- Fixed axle for two gears in a small servo. Datum: top of the aluminium deck that it stands in.
- Deck: 1.4 mm thick, with a 2.00 mm hole, open below.
- Top support: bronze bush in the cover, bore 2.03 mm, from 8.7 to 10.2 mm above the datum, closed at 10.2.
- Gears: reamed bores of 2.03 mm, one from 0 to 2.6 mm at 4,250 rpm, the other from 2.6 to 8.55 mm at 260 rpm.
- The lower gear already lies in place when the axle goes in from above.
- Load: 325 N sideways at stall, centred 5.25 mm up. Greased, −30 to +60 °C.
- Quantity: 1,500 a year.

Taken as a point load between deck and bush, 325 N bends the pin with about 750 N·mm. In a 2 mm pin that is some 950 MPa, too much for soft steel. So it is 100Cr6, turned from bar, hardened through and ground, which also gives the gears a hard running surface.

The foot is 2.02 mm across over 1.25 mm, a press fit of 0.02 mm in the deck. It still slips through the lower gear's 2.03 mm bore on its way down. The rest is 2.00 mm, for 0.03 mm of running play.

At 11.4 mm long, the pin ends 0.15 mm short of the closed seat with its foot just inside the deck. The foot's lead-in is 0.2 mm and the top's 0.1 mm, so the two ends can be told apart.

CAD program (build123d, mm):

```python
"""Centre pin, foot down: z = 0 is the end of the foot, 1.35 mm below the top of the deck."""

from build123d import *

PIN_LEAD_IN = 0.1
PRESS = 0.02
PIN_D = 2
CENTRE_PIN_L = 11.4
PIN_FOOT_L = 1.25
PIN_FOOT_LEAD_IN = 0.2


def turned(*profile):
    """A body of revolution about z, from (diameter, z) corners."""
    with BuildPart() as body:
        with BuildSketch(Plane.XZ):
            Polygon(*[(d / 2, z) for d, z in profile], align=None)
        revolve(axis=Axis.Z)
    return body.part


foot = PIN_D + PRESS

result = turned((0, 0), (foot - 2 * PIN_FOOT_LEAD_IN, 0), (foot, PIN_FOOT_LEAD_IN), (foot, PIN_FOOT_L), (PIN_D, PIN_FOOT_L),
              (PIN_D, CENTRE_PIN_L - PIN_LEAD_IN), (PIN_D - 2 * PIN_LEAD_IN, CENTRE_PIN_L), (0, CENTRE_PIN_L))
```
